An actuator's lead screw reaches 216 mm out of its last bearing, inside a hollow push rod. This small part keeps the screw's tip centred in the rod, and is also the emergency stop for the nut.

Datum: the end face of the screw. The screw is 12 mm across with an M6 hole in its tip; a flanged M6 screw, flange 14.2 mm, holds the part on. The rod's bore is 20 mm. It slides over the part without turning, while the part turns with the screw at about 90 rpm, in grease.

If a limit switch fails, the nut's front face, a ring from 13.5 to 18.7 mm across, drives forward against this part with 4000 N. It must meet it 2.5 mm behind the datum. Sixty thousand a year.

It rubs on an anodised bore and takes a rare knock, so acetal is right, moulded in a plain two-part tool.

The outside is 19.6 mm, 0.2 mm clear all round in the rod, enough for draft and a film of grease. The front edge is bevelled.

A recess 2.5 mm deep and 12.1 mm across slips over the screw's tip. That centres the ring on the screw itself and not on the M6 thread, and puts the rear face just where the nut has to stop. Ahead of the tip is a 3 mm floor with a 6.4 mm hole for the flanged screw.

In a jam the nut presses on about 130 mm² of the rear face, and the flange backs the floor over about the same area, so both see some 30 MPa. Acetal stands that for the few seconds of a fault, though not as a working load.

CAD program (CadQuery, mm):

```python
"""Guide ring. It runs in the rod's bore and is the nut's front stop; the screw's tip ends at z = 0"""

import cadquery as cq

SCREW_D = 12
TIP_THREAD = 6
RING_D, RING_RECESS, RING_FLOOR = 19.6, 2.5, 3  # the guide ring on the tip

r, seat, hole = RING_D / 2, SCREW_D / 2 + 0.05, TIP_THREAD / 2 + 0.2
result = (
    cq.Workplane("XZ")
    .polyline([
        (seat + 0.05, -RING_RECESS), (r, -RING_RECESS), (r - 0.05, RING_FLOOR - 1), (r - 0.6, RING_FLOOR),
        (hole, RING_FLOOR), (hole + 0.05, 0), (seat, 0),
    ])
    .close()
    .revolve(360, (0, 0, 0), (0, 1, 0))
)
```
